Design the hopper of a push spreader: 30 litres or more, loaded to 36 kg with fertilizer or salt, outdoors. Datum: upright shaft's axis at the floor's underside; x rearward, y right, z up, in mm.

- Frame: 22 mm tube, top at z 86, rails at y ±166, front at x -104, corner radius 65. M6 bolts at (-104, ±70), (-15, ±166), (31, ±166).
- A loose screen, 228 x 353, corner radius 44, lies level just above the frame.
- Floor: 14 mm hole for the shaft's sleeve; gate plate on M4 screws at (-12, ±38), (42, ±38).
- Outlet: about 650 mm² within x 15 to 36, y ±26. The gate opens it from the front; flow must start on the right.
- A bracket takes two M4 screws in the rear wall, sloping 65 degrees, at (71, 1, 34) and (77, 1, 48).
- Width under 700; rear rim ahead of x 190.
- 30,000 a year.

Salt and fertilizer rule out painted steel, and the volume pays for a large mould, so this is one polypropylene moulding with a 3 mm wall. It measures 596 x 358 mm over the rim and is 322 mm deep, which gives about 33 litres.

A funnel drops between the frame rails, and a flat ledge above it rests on the tube and carries the screen. All walls slope outward, so the part leaves the mould without slides. The rim turns down and stays open below, which stiffens the edge without a thick section. A 6 mm step halfway up stiffens the long walls.

The outlet is a tapered opening whose narrow front end lies at y 8 to 24, so flow starts on the right and widens to 52 mm at the rear. Holes in floor and ledge follow the mould's pull; the two in the sloping wall are drilled afterwards.

CAD program (FreeCAD, mm):

```python
"""Hopper. The origin lies on the upright shaft's axis, 216 mm below the floor's underside."""

import math
import FreeCAD as App
import Part
from FreeCAD import Vector


def slant(x, z, angle):
    """A frame whose X rises at this angle toward the rear."""
    return App.Placement(Vector(x, 0, z), App.Rotation(Vector(0, 1, 0), -angle))


SIDES = (-1, 1)
TUBE = 22
HANDLE_WALL = 2
SHEET = 1.9
WALL = 3
M4_HOLE = 4.5
M6_HOLE = 6.6
WASHER_T = 1.6
PLAY = 0.2
FRAME_Y = 166
FRAME_Z = 291
FRAME_FRONT = -104
HOPPER_BOLTS = [(x, side * y) for x, y in ((FRAME_FRONT, 70), (-15, FRAME_Y), (31, FRAME_Y)) for side in SIDES]
STRAP_Y = TUBE / 2 + 2 * HANDLE_WALL
FLOOR_Z, LEDGE_Z, STEP_Z, LIP_Z, TOP_Z = 216, FRAME_Z + TUBE / 2, 411, 526, 538
FUNNEL = (FLOOR_Z, 55, 52, 12), (283, 86, 151, 46)
LOWER_WALL = (LEDGE_Z, 118, 180, 46), (STEP_Z, 138, 226, 46)
UPPER_WALL = (STEP_Z, 144, 232, 48), (TOP_Z, 169, 288, 50)
LIP = (LIP_Z, 179, 298, 59)
OUTLET = [(15, 8), (25, -14), (36, -26), (32, 0), (36, 26), (15, 24)]
GATE_SCREWS = [(x, side * 38) for x in (-12, 42) for side in SIDES]
SLEEVE_D = 14
LEVER_Z = SHEET + 2 * WASHER_T
LINK_Z = LEVER_Z - PLAY - SHEET
CRANK_Y = STRAP_Y + LINK_Z
FUNNEL_SLOPE = math.degrees(math.atan2(FUNNEL[1][0] - FLOOR_Z, FUNNEL[1][1] - FUNNEL[0][1]))
BASE_UP = 40
BASE = slant(FUNNEL[0][1], FLOOR_Z, FUNNEL_SLOPE)
BASE_SCREWS = [(x, -15) for x in (-2, 13)]


def inside(rows, wall, lifts):
    """Two rows of a sloping wall, moved in by its thickness and up by the lifts."""
    low, high = rows
    slopes = [(high[i] - low[i]) / (high[0] - low[0]) for i in (1, 2)]
    return [(row[0] + lift, *(row[i + 1] + s * lift - wall * math.hypot(1, s) for i, s in enumerate(slopes)), row[3] - wall) for row, lift in zip(rows, lifts)]


def rounded(z, half_l, half_w, radius):
    """A rectangle with rounded corners."""
    x, y = half_l - radius, half_w - radius
    corners = [(x, y, 0), (-x, y, 90), (-x, -y, 180), (x, -y, 270)]
    arcs = [Part.makeCircle(radius, Vector(cx, cy, z), Vector(0, 0, 1), start, start + 90) for cx, cy, start in corners]
    edges = []
    for arc, following in zip(arcs, arcs[1:] + arcs[:1]):
        start = arc.valueAt(arc.LastParameter)
        end = following.valueAt(following.FirstParameter)
        edges += [arc, Part.LineSegment(start, end).toShape()]
    return Part.Wire(edges)


def tapered(rows):
    """A solid block between two rows of a sloping wall."""
    return Part.makeLoft([rounded(*row) for row in rows], True, True)


def hopper_body(wall=0):
    """All that lies this far inside the hopper's outer face."""
    funnel = inside(FUNNEL, wall, (wall, wall / 3))
    throat = funnel[1], (LEDGE_Z + wall, *(size + 1 for size in funnel[1][1:]))
    return (
        tapered(funnel)
        .fuse(tapered(throat))
        .fuse(tapered(inside(LOWER_WALL, wall, (wall, wall))))
        .fuse(tapered(inside(UPPER_WALL, wall, (wall, wall or -WALL / 2))))
    )


def hopper_lip(wall=0):
    """All that lies this far under the turned rim's outer face."""
    z, half_l, half_w, radius = LIP
    outline = rounded(z, half_l - wall, half_w - wall, radius - wall)
    block = Part.Face(outline).extrude(Vector(0, 0, TOP_Z - z - wall))
    top_edges = [edge for edge in block.Edges if edge.CenterOfMass.z > TOP_Z - wall - 0.01]
    return block.makeFillet(10.5 - wall, top_edges)


BASE_SCREW_PLACES = [(BASE_UP + x, CRANK_Y - SHEET - PLAY / 2 + y) for x, y in BASE_SCREWS]
drilled = True

outline = Part.makePolygon([Vector(x, y, FLOOR_Z) for x, y in OUTLET + OUTLET[:1]])
outlet = Part.Face(outline).extrude(Vector(0, 0, WALL))
upright_edges = [edge for edge in outlet.Edges if abs(edge.tangentAt(edge.FirstParameter).z) > 0.9]
outlet = outlet.makeFillet(2, upright_edges)

floor_holes = [Part.makeCylinder(SLEEVE_D / 2, WALL, Vector(0, 0, FLOOR_Z))]
floor_holes += [Part.makeCylinder(M4_HOLE / 2, WALL, Vector(x, y, FLOOR_Z)) for x, y in GATE_SCREWS]

bolt_holes = [
    Part.makeCylinder(M6_HOLE / 2, 4 * WALL, Vector(x, y, LEDGE_Z - 2 * WALL))
    for x, y in HOPPER_BOLTS
]

hopper = (
    hopper_lip()
    .cut(hopper_lip(WALL))
    .fuse(hopper_body())
    .cut(hopper_body(WALL))
    .cut(outlet)
    .cut(floor_holes)
    .cut(bolt_holes)
)
if drilled:
    normal = BASE.Rotation.multVec(Vector(0, 0, 1))
    base_holes = [
        Part.makeCylinder(M4_HOLE / 2, 20, BASE.multVec(Vector(x, y, WALL - 10)), normal)
        for x, y in BASE_SCREW_PLACES
    ]
    hopper = hopper.cut(base_holes)

result = hopper
Part.show(result)
```
